Design the first gear of a small servo's reduction, the one on the motor's shaft. Heights are from the motor's front face.

- Shaft: 1.5 mm across (h6), plain, ending at 3.6 mm. A boss on the motor reaches 1.2 mm.
- It drives a 50-tooth wheel, module 0.3, pressure angle 20°, profile shift -0.4, 9.0 mm away. The wheel lies between 2.25 and 3.25 mm. The ratio is 5:1.
- The room round it is 4.4 mm across and ends at 3.8 mm.
- Torque up to 12.7 mN m, in both directions, at up to 17,400 rpm. It must not slip on the shaft.
- Greased, indoors. 100,000 a year.

The ratio fixes ten teeth. So few would be undercut, so the profile is shifted by +0.4, which thickens the roots and matches the wheel's -0.4. The tips come to 3.84 mm, inside the 4.4 mm room.

The shaft has no flat or key, so the pinion is a press fit: its bore is 1.48 mm, 0.02 mm under the shaft. Only 0.5 mm of wall is left between bore and tooth roots, and the press keeps it stretched. A hard, brittle case would risk a crack there. I therefore cut it from 42CrMo4 bar that is sold hardened and tempered; it is tough and needs no heat treatment afterwards.

It is turned, reamed and hobbed. The wheel needs only 1 mm of face, but the pinion is 1.9 mm long, for more grip on the shaft. Each tooth is thinned by 0.02 mm for backlash.

The model, in CadQuery:

```python
"""Motor pinion. Its origin lies in the end toward the motor, 1.7 mm above the motor's front face; +z points away from the motor."""

import math
import cadquery as cq

MESH_1 = 0.3, 10, 50, 0.4, -0.4  # module, teeth of pinion and wheel, profile shifts of pinion and wheel
PRESSURE_ANGLE = 20
BACKLASH = 0.02  # off each tooth
MOTOR_PRESS = 0.02  # of the motor's shaft (h6) in its pinion (H7)
MOTOR_PINION_L = 1.9
MOTOR_SHAFT_D = 1.5


def polar(radius, degrees):
    return radius * math.cos(math.radians(degrees)), radius * math.sin(math.radians(degrees))


def tip_d(module, teeth, shift):
    return module * (teeth + 2 + 2 * shift)


def root_d(module, teeth, shift):
    return module * (teeth - 2.5 + 2 * shift)


def pinion_of(mesh):
    return mesh[0], mesh[1], mesh[3]


def gear_outline(module, teeth, shift):
    """Involute teeth, the first on +x."""
    alpha = math.radians(PRESSURE_ANGLE)
    base_r = module * teeth / 2 * math.cos(alpha)
    tip_r = tip_d(module, teeth, shift) / 2
    root_r = root_d(module, teeth, shift) / 2
    foot_r = max(base_r, root_r + 0.4 * module)
    at_base = (math.pi / 2 + 2 * shift * math.tan(alpha) - BACKLASH / module) / teeth + math.tan(alpha) - alpha

    def half_tooth(r):
        roll = math.acos(base_r / r)
        return math.degrees(at_base - math.tan(roll) + roll)

    radii = [foot_r + (tip_r - foot_r) * f for f in (0, 0.15, 0.4, 0.7, 1)]
    pitch = 360 / teeth
    half_gap = pitch / 2 - half_tooth(foot_r)
    root_fillet = (-1, 1), (-0.85, 0.4), (-0.55, 0.08), (0, 0), (0.55, 0.08), (0.85, 0.4), (1, 1)  # shares of the gap and of the foot's height
    outline = cq.Workplane("XY")
    for middle in (k * pitch for k in range(teeth)):
        outline = (
            outline
            .spline([polar(r, middle - half_tooth(r)) for r in radii])
            .threePointArc(polar(tip_r, middle), polar(tip_r, middle + half_tooth(tip_r)))
            .spline([polar(r, middle + half_tooth(r)) for r in reversed(radii)])
            .spline([polar(root_r + up * (foot_r - root_r), middle + pitch / 2 + across * half_gap) for across, up in root_fillet])
        )
    return outline.close()


result = (
    gear_outline(*pinion_of(MESH_1))
    .extrude(MOTOR_PINION_L)
    .faces(">Z")
    .workplane(origin=(0, 0, 0))
    .hole(MOTOR_SHAFT_D - MOTOR_PRESS)
)
```
